A servo with its shaft pointing down swings a robot's flat gripper arm, and the arm's top face must lie 8 mm below the face of the servo's horn. The horn is a disc 20 mm across and 2 mm thick, with four M3 threads on a 14 mm circle; the 5.5 mm head of its own centre screw stands 3 mm out of it. The arm is 25 mm wide, with four clearance holes on the same circle. This part fills the space between them and must sit centred on the horn while the screws go in. It passes 1 N m of torque and 0.45 N m of bending, or 2.2 N m if the robot is tipped on its gripper. Output is 100 robots a year, with one in each.

Four clearance holes alone would let the spacer sit 0.2 mm off centre. A recess of 20.1 mm fits round the horn's rim and centres the spacer before the screws go in. It is 1.5 mm deep on a 2 mm horn, so it can't bottom on the servo's side.

The body is 24 mm across, 1 mm less than the arm, and leaves a 1.95 mm wall round the recess. In bending the horn's smaller edge counts: at 2.2 N m, prying about its 10 mm radius, the most loaded screw pulls with about 75 N. Torque adds 1 N m/(4 x 7 mm) = 36 N of shear on each.

A 6.5 mm bore takes the centre screw's head. Four 3.4 mm holes let long screws pass from the arm into the horn, so the spacer needs no thread.

Everything but those holes is round, so it is turned, bored and parted off from 6061-T6 bar. The holes are drilled in a jig, and the spacer is anodised.

CAD program (CadQuery, mm):

```python
"""Horn spacer. Between the swing's horn and the arm; its bore clears the head of the horn's screw."""

import cadquery as cq

CLEAR = 3.4  # clearance hole for M3
LEAD_IN = 0.3
HORN_D = 20
HORN_R = 7
HORN_PILOT = 6.5
SPACER_D = 24
SPACER_L = 8  # from the horn down to the arm
SPACER_RECESS = (HORN_D + 0.1, 1.5)  # centres it on the horn

across, deep = SPACER_RECESS
spacer = (
    cq.Workplane("XY")
    .circle(SPACER_D / 2)
    .extrude(SPACER_L + deep)
    .faces(">Z")
    .workplane()
    .hole(across, deep)
    .faces(">Z")
    .edges(cq.selectors.RadiusNthSelector(0))
    .chamfer(LEAD_IN)
    .faces(">Z")
    .workplane()
    .hole(HORN_PILOT)
    .polarArray(HORN_R, 0, 360, 4)
    .hole(CLEAR)
)

result = spacer
```
